This is the fixed half of a drone arm's folding joint, 800 a year, outdoors in spray and dust. Measured from the pivot, with x out along the arm, it is screwed between plates 40 mm apart by M4 screws at x = -43 and -60, y = ±9, through a hull slot 35.4 mm wide; it holds an 8 mm pivot screw and a knuckle 30 mm high over its bushes, whose tail is 16 mm wide, reaches x = -21 and has two 6.5 mm lands, and which must stop when open and when folded 90° toward +y, where its side lies 16 mm behind the pivot. Three leads, stacked 14 mm high, pass through; a lock with a 12 mm pilot enters from below at x = 17 with M3 screws at y = ±10.5, a cover on top is screwed on from inside at x = 0, y = ±20, and the arm brings 116 N of lift or a 100 N sideways push at x = 376.

Close faces and holes from several sides point to milling from 6061-T6. The 30.06 mm gap leaves two 5 mm cheeks. Lift makes 43.6 N·m, or 1.25 kN at each cheek, and 31 MPa in an 8 × 5 mm bearing area. The extra 0.06 mm lets the pivot nut draw the cheeks onto the bushes.

Both stops are machined faces. The slot's back at x = -16 stops the folded arm. For the open arm, the slot runs on to x = -26 only where y is under 8, which leaves a face for the tail's flank. A 100 N push gives 37.6/0.0185 = 2.0 kN there, on 5 × 13 mm: 31 MPa.

The neck is 34 mm wide and hollow for the leads, 30 × 27 mm inside. That leaves 2 mm at the sides and 6.5 mm above and below for M4 threads. A 20 mm port leads on to the joint. The cover's screw heads sink 2.8 mm into the cheek, clear of the knuckle.

CAD program (CadQuery, mm):

```python
"""Fork."""

from math import radians, tan
import cadquery as cq

PLATE_GAP = 40
NECK_W, NECK_X, CHEEK_AF = 34, -66, 50
FORK_GAP = 30.06  # the knuckle and both bushes' flanges, with 0.06 for the pivot nut to take up
FORK_SCREWS = [(x, y) for x in (-43, -60) for y in (-9, 9)]
FORK_POCKET, FORK_POCKET_X, FORK_PORT, TAIL_ROOM_X = (30, 27, 5.5), -30, 20, -26
PIVOT_D = 8
KNUCKLE_D = 32
STOP_Y = 8
CAP_SCREW_Y = 20
CAP_SCREW_SINK = 2.8
CAP_ACCESS = 6.5
LOCK_X = 17
LOCK_PILOT = (12, 4.6)
LOCK_SCREW_Y = 10.5


def two(x, y):
    return [(x, y), (x, -y)]


FORK_FOOT = (LOCK_X, 0, -PLATE_GAP / 2)


def about_x(half):
    """The corners of a shape that is symmetric about X, from those on its +Y side."""
    return half + [(x, -y) for x, y in half[::-1]]


def octagon_corner(across):
    return across / 2, across / 2 * tan(radians(22.5))


def fork_blank():
    a, b = octagon_corner(CHEEK_AF)
    root_x = NECK_W / 2 - a - b
    return (
        cq.Workplane("XY")
        .polyline(about_x([(a, b), (b, a), (-b, a), (root_x, NECK_W / 2), (NECK_X, NECK_W / 2)]))
        .close()
        .extrude(PLATE_GAP / 2, both=True)
        .edges("|Z and <X")
        .fillet(2)
        .edges("|Z")
        .filter(lambda e: e.Center().x > -b - 1)
        .fillet(4)
        .edges("|Z")
        .filter(lambda e: abs(e.Center().x - root_x) < 0.001)
        .fillet(8.5)
    )


def fork_gap(back, radius, y):
    """The room between the cheeks, open toward the arm, from y toward -Y."""
    return (
        cq.Workplane("XZ", origin=(0, y, 0))
        .center((CHEEK_AF + back) / 2, 0)
        .rect(CHEEK_AF - back, FORK_GAP)
        .extrude(2 * CHEEK_AF)
        .edges("|Y and <X")
        .fillet(radius)
    )


FORK_SLOT, FORK_TAIL_ROOM = (-KNUCKLE_D / 2, 8.5), (TAIL_ROOM_X, 6.5)

top = PLATE_GAP / 2
neck_end = cq.Workplane("YZ", origin=(NECK_X, 0, 0))
upper = cq.Workplane("XY", origin=(0, 0, top))
lower = cq.Workplane("XY", origin=(0, 0, -top))
foot = cq.Workplane("XY", origin=FORK_FOOT)
pocket = cq.Sketch().rect(*FORK_POCKET[:2]).vertices().fillet(FORK_POCKET[2])

fork = (
    fork_blank()
    .cut(fork_gap(*FORK_SLOT, CHEEK_AF))  # its back is the folded stop
    .cut(fork_gap(*FORK_TAIL_ROOM, STOP_Y))  # its floor is the open stop
)
fork = (
    fork.copyWorkplane(neck_end)
    .placeSketch(pocket)
    .cutBlind(FORK_POCKET_X - NECK_X)
    .copyWorkplane(neck_end)
    .pushPoints([(0, 0)])
    .circle(FORK_PORT / 2)
    .cutBlind(-NECK_X)
)
fork = (
    fork.copyWorkplane(upper)
    .pushPoints(FORK_SCREWS)
    .hole(4)
    .copyWorkplane(upper)
    .pushPoints([(0, 0)])
    .hole(PIVOT_D)
)
fork = (
    fork.copyWorkplane(lower)
    .pushPoints(two(0, CAP_SCREW_Y))
    .circle(1.6)
    .cutBlind(PLATE_GAP)
    .copyWorkplane(lower)
    .pushPoints(two(0, CAP_SCREW_Y))
    .circle(CAP_ACCESS / 2)
    .cutBlind(top + FORK_GAP / 2 + CAP_SCREW_SINK)
)
fork = (
    fork.copyWorkplane(foot)
    .pushPoints([(0, 0)])
    .circle(LOCK_PILOT[0] / 2)
    .cutBlind(top)
    .copyWorkplane(foot)
    .pushPoints(two(0, LOCK_SCREW_Y))
    .circle(1.5)
    .cutBlind(top)
)

result = fork
```
